- Job: the front-to-back member of a food machine's welded base. Each side has one at the bottom and one under the table.
- Corners: meets front and rear members, 40 mm square, at 90° and flush on all faces. The base is 858 mm deep outside.
- Uprights, also 40 mm square, stand on or under each corner.
- Side panel: thin sheet on the outer face, held by M5 screws at mid-height, 134 and 402 mm either side of the member's middle.
- Load: a person leaning on the table, 500 N at mid-length, with 778 mm free between uprights.
- Surroundings: egg, flour and a wet cloth daily. Nobody can reach behind the screws once the base is closed.
- Quantity: 240 a year.

The neighbours are 40 mm square, so I use 40 x 40 x 1.5 mm tube in 304, which takes the daily wet cloth without paint. Both ends are sawn at 45°. The mitres close the tube at the corner, so no open end collects egg, and all faces run through flush.

For 500 N at the middle of 778 mm the moment is 97 N m. On a section modulus of about 2.7 cm³ that is 36 MPa, with under 0.5 mm of bend, so a thicker wall is not needed.

A 1.5 mm wall holds too little thread for M5, and a nut cannot be held from inside. The outer wall therefore gets four 7 mm holes for blind rivet nuts, with a small countersink so that their heads lie flush under the panel. The holes sit at mid-height, where vertical bending puts no stress. The panel's 6.6 mm holes take up weld shrinkage.

The part in build123d (millimetres):

```python
"""Side rail."""

import math
from build123d import *

DECK_T = 10
DECK_Z = 440
UNDER_Z = DECK_Z - DECK_T
BASE_Z = 72
FRAME_W, FRAME_D = 1068, 858
TUBE, TUBE_WALL, TUBE_R = 40, 1.5, 4
RIVET_NUT_D = 7
RIVET_NUT_HEAD = 8
TOP_RAIL_Z = UNDER_Z - TUBE / 2
FLOOR_Z = BASE_Z + TUBE
CROSS_SCREW_Y = (-280, 0, 280)
EDGE_SCREW, TOP_SCREW_Z, MID_SCREW_Z = 27, 420, 256
FRONT_SCREW_X = [(FRAME_W / 2 - EDGE_SCREW) * k / 3 for k in (-3, -1, 1, 3)]
SIDE_SCREW_Y = [(FRAME_D / 2 - EDGE_SCREW) * k / 3 for k in (-3, -1, 1, 3)]
DECK_SCREW_X = [236 * k for k in range(-2, 3)]
FLOOR_SCREW_X = (-440, 440)
CONSOLE_X, CONSOLE_W, CONSOLE_Y, CONSOLE_Z = 383, 316, 22, 756
FACE_L, FACE_SLOPE, LIP_SLOPE, LIP_L, BACK_L = 207, 25, 37, 45, 85
HOOD_T = 1.5
SKIRT_SCREW_Y = (50, 170)
SKIRT_SCREW_DOWN = 20
BOX_GAP = 0.3


def polar(length, degrees, start=(0, 0)):
    return start[0] + length * math.cos(math.radians(degrees)), start[1] + length * math.sin(math.radians(degrees))


def grid(xs, ys):
    return [(x, y) for x in xs for y in ys]


FACE_FRONT = (CONSOLE_Y, CONSOLE_Z)
FACE_BACK = polar(FACE_L, FACE_SLOPE, FACE_FRONT)
UNDER_FRONT, UNDER_BACK = polar(LIP_L, -LIP_SLOPE, FACE_FRONT), polar(BACK_L, -LIP_SLOPE, FACE_BACK)
UNDER_SLOPE = math.degrees(math.atan2(UNDER_BACK[1] - UNDER_FRONT[1], UNDER_BACK[0] - UNDER_FRONT[0]))
HOOD_AT = Pos(CONSOLE_X, *FACE_FRONT) * Rot(FACE_SLOPE, 0, 0)
BOX_AT = Pos(CONSOLE_X, *UNDER_FRONT) * Rot(UNDER_SLOPE, 0, 0)
BOX_W = CONSOLE_W - 2 * (HOOD_T + BOX_GAP)
BOX_SCREWS = [tuple((BOX_AT.inverse() * HOOD_AT * Pos(0, y, -SKIRT_SCREW_DOWN)).position)[1:] for y in SKIRT_SCREW_Y]
UP = (0, 0, 1)
LEFT = (-1, 0, 0)
RIGHT = (1, 0, 0)
FRONT = (0, -1, 0)


def facing(point, way):
    """A place whose z points along way; on an upright face its y points up."""
    across = Vector(RIGHT) if abs(way[2]) == 1 else Vector(UP).cross(Vector(way))
    return Plane(point, across, way).location


def tube_section(plane, w, h, wall, r):
    with BuildSketch(plane) as section:
        RectangleRounded(w, h, r)
        RectangleRounded(w - 2 * wall, h - 2 * wall, r - wall, mode=Mode.SUBTRACT)
    return section.sketch


def rail_seats(side_holes, top_holes):
    return [facing((x, -TUBE / 2, z), FRONT) for x, z in side_holes] + [Pos(x, 0, TUBE / 2) for x in top_holes]


NUT_SEATS = {  # where tubes and sheet take rivet nuts
    "Top rail": rail_seats(grid(FRONT_SCREW_X, [TOP_SCREW_Z - TOP_RAIL_Z]), DECK_SCREW_X),
    "Bottom rail": rail_seats(grid(FRONT_SCREW_X, [0]), FLOOR_SCREW_X),
    "Side rail": rail_seats(grid(SIDE_SCREW_Y, [0]), []),
    "Upright": [facing((TUBE / 2 - EDGE_SCREW, -TUBE / 2, MID_SCREW_Z - FLOOR_Z), FRONT), facing((TUBE / 2, EDGE_SCREW - TUBE / 2, MID_SCREW_Z - FLOOR_Z), RIGHT)],
    "Cross rail": [Pos(0, y, TUBE / 2) for y in CROSS_SCREW_Y],
    "Console box": [facing((way[0] * BOX_W / 2, y, z), way) for way in (LEFT, RIGHT) for y, z in BOX_SCREWS]}


def nut_seats(name):
    with Locations(*NUT_SEATS[name]):
        CounterSinkHole(RIVET_NUT_D / 2, RIVET_NUT_HEAD / 2, 2 * TUBE_WALL, counter_sink_angle=90)


name = "Side rail"
length = FRAME_D

with BuildPart() as rail:
    extrude(tube_section(Plane.YZ, TUBE, TUBE, TUBE_WALL, TUBE_R), length / 2 + 1, both=True)
    for way in (-1, 1):
        split(bisect_by=Plane((way * (length - TUBE) / 2, 0, 0), z_dir=(-way, -1, 0)))
    nut_seats(name)

result = rail.part
```
